Stiffen the right wall of a tracked robot's hull where its running gear is fixed. Round bars stand out from the flat wall and must be tied a second time, further out. Their centres, from the bogie pivot (forward, up): 45 mm bars at (0, 0) and (310, 23); 40 mm stop posts at (105.7, -7.4) and (-105.7, -7.4); 16 mm posts at (-187, 3) and (-187, 52).

The worst load is 12.3 kN across the front stop post, 203.5 mm out from the wall. An upright steel end plate has its front face 209 mm behind the pivot. A tower for a roller stands on top. A damper passes overhead, so stay under 77 mm above the pivot; wheels and track start 67 mm out from the wall. It is wet and muddy there. Yearly need: 60.

A second sheet parallel to the wall turns the bars' bending into forces in the plane of both sheets. I fold it from 3 mm S355 as a shallow box: a face 39.5 mm out from the wall, with flanges below, in front and on top that are welded to the wall. The rear stays open for the end plate.

The face is 120 mm high, from 45 mm below the pivot to 75 mm above, just under the damper. It runs 358 mm ahead of the pivot, past the front bar.

Six holes, each 0.4 mm over its bar, let the box slide on over the bars before they are welded round. At the front stop post the face takes 12.3 x 203.5 / 39.5 = 63 kN. Spread round the hole, that is 63,000 / (π x 40 x 3) = 167 MPa on average. Beside the post this is shear, in which S355 yields at 355 / √3 = 205 MPa, so the face holds, at 81% of yield. The weld round the post needs a 3 mm throat to match.

An 8 mm hole in the lower flange vents and drains the box.

CAD program (OpenSCAD, mm):

```openscad
/*
Right frame. X runs forward, Y to the left and Z up from the floor; Y = 0 is the robot's centre plane.

The bogie pivot is at X = -53, Z = 271, and the right wall's outer face at Y = -192.5. The box is drawn on the left wall and mirrored.
*/

$fn = 96;
EPS = 0.01;

function polar(centre, radius, angle) = centre + radius * [cos(angle), sin(angle)];

BELT_T = 16;
LUG_H = 22;
RUNS_ON = BELT_T + LUG_H;  // height of the lower run's inner face
SPROCKET_R = 112;
SPROCKET = [-558, RUNS_ON + SPROCKET_R];
REAR_ARM_L = 256.5;  // length and angle from JACK to SPROCKET
REAR_ARM_TURN = 215.5;
JACK = polar(SPROCKET, -REAR_ARM_L, REAR_ARM_TURN);
BOGIE_PIVOT = [-53, 271];
FRONT_PIVOT = [257, 294];
BAY_N = 190;
HULL_T = 2.5;
BEND_R = 6;  // inside
WALL_N = BAY_N + HULL_T;
FRAME_T = 3;
FRAME_N = 232;
FRAME_FRONT = 305;
FRAME_Z = [226, 346];
WELD_GAP = 0.4;
DRAIN_D = 8;
SEAM = 0.3;  // setback of the flanges at a welded corner
MOUNT = 150;
FRAME_END_X = JACK[0] + MOUNT / 2;
FRAME_END_T = 12;
STOP_POSTS = [for (a = [-4, 184]) polar(BOGIE_PIVOT, 106, a)];
STOP_POST = [40, 4, 135];  // the rear one is a tube: outside, wall, length; the front one is a longer bar of the same outside, solid where it leaves the frame and hollow at its free end
PIN_SOCKET_D = 45;
PIVOTS = [BOGIE_PIVOT, FRONT_PIVOT];
SKIRT_POSTS = [[-240, 274], [-240, 323]];
SKIRT_POST_D = 16;

// Inner faces of the box
rear = FRAME_END_X + FRAME_END_T;
front = FRAME_FRONT - FRAME_T;
low = FRAME_Z[0] + FRAME_T;
high = FRAME_Z[1] - FRAME_T;


// Quarter bend about the Z axis, from +X to +Y, with a short lap into the sheet at each end.
module bend(length, lap = 1) {
    outside = BEND_R + FRAME_T;
    step = 360 / $fn;
    linear_extrude(length)
        polygon(concat(
            [[outside, -lap]],
            [for (a = [0:step:90]) outside * [cos(a), sin(a)]],
            [[-lap, outside], [-lap, BEND_R]],
            [for (a = [0:step:90]) BEND_R * [sin(a), cos(a)]],
            [[BEND_R, -lap]]
        ));
}


// On the left wall: a face with a flange along three of its sides.
module frame_box() {
    bend_n = FRAME_N - FRAME_T - BEND_R;
    flange = bend_n - WALL_N;
    face_front = front - BEND_R;
    face_low = low + BEND_R;
    face_high = high - BEND_R;
    bend_front = face_front - FRAME_T;  // the bends stop short of the corners

    // Face
    translate([rear, FRAME_N - FRAME_T, face_low])
        cube([face_front - rear, FRAME_T, face_high - face_low]);

    // Lower and upper flanges
    for (z = [FRAME_Z[0], high])
        translate([rear, WALL_N, z])
            cube([front - SEAM - rear, flange, FRAME_T]);

    // Front flange
    translate([front, WALL_N, low + SEAM])
        cube([FRAME_T, flange, high - low - 2 * SEAM]);

    // Bends: lower, upper, front
    translate([rear, bend_n, face_low])
        rotate([0, 90, 0])
            bend(bend_front - rear);
    translate([bend_front, bend_n, face_high])
        rotate([0, -90, 0])
            bend(bend_front - rear);
    translate([face_front, bend_n, face_low + FRAME_T])
        bend(face_high - face_low - 2 * FRAME_T);
}


// A hole in the face for each post.
module post_holes(places, d) {
    for (p = places)
        translate([p[0], FRAME_N + EPS, p[1]])
            rotate([90, 0, 0])
                cylinder(d = d + WELD_GAP, h = FRAME_T + 2 * EPS);
}


module left_frame() {
    difference() {
        frame_box();
        post_holes(PIVOTS, PIN_SOCKET_D);
        post_holes(STOP_POSTS, STOP_POST[0]);
        post_holes(SKIRT_POSTS, SKIRT_POST_D);
        translate([(rear + front) / 2, WALL_N + 2 * DRAIN_D, FRAME_Z[0] - EPS])
            cylinder(d = DRAIN_D, h = FRAME_T + 2 * EPS);  // vent and drain
    }
}


mirror([0, 1, 0])
    left_frame();
```
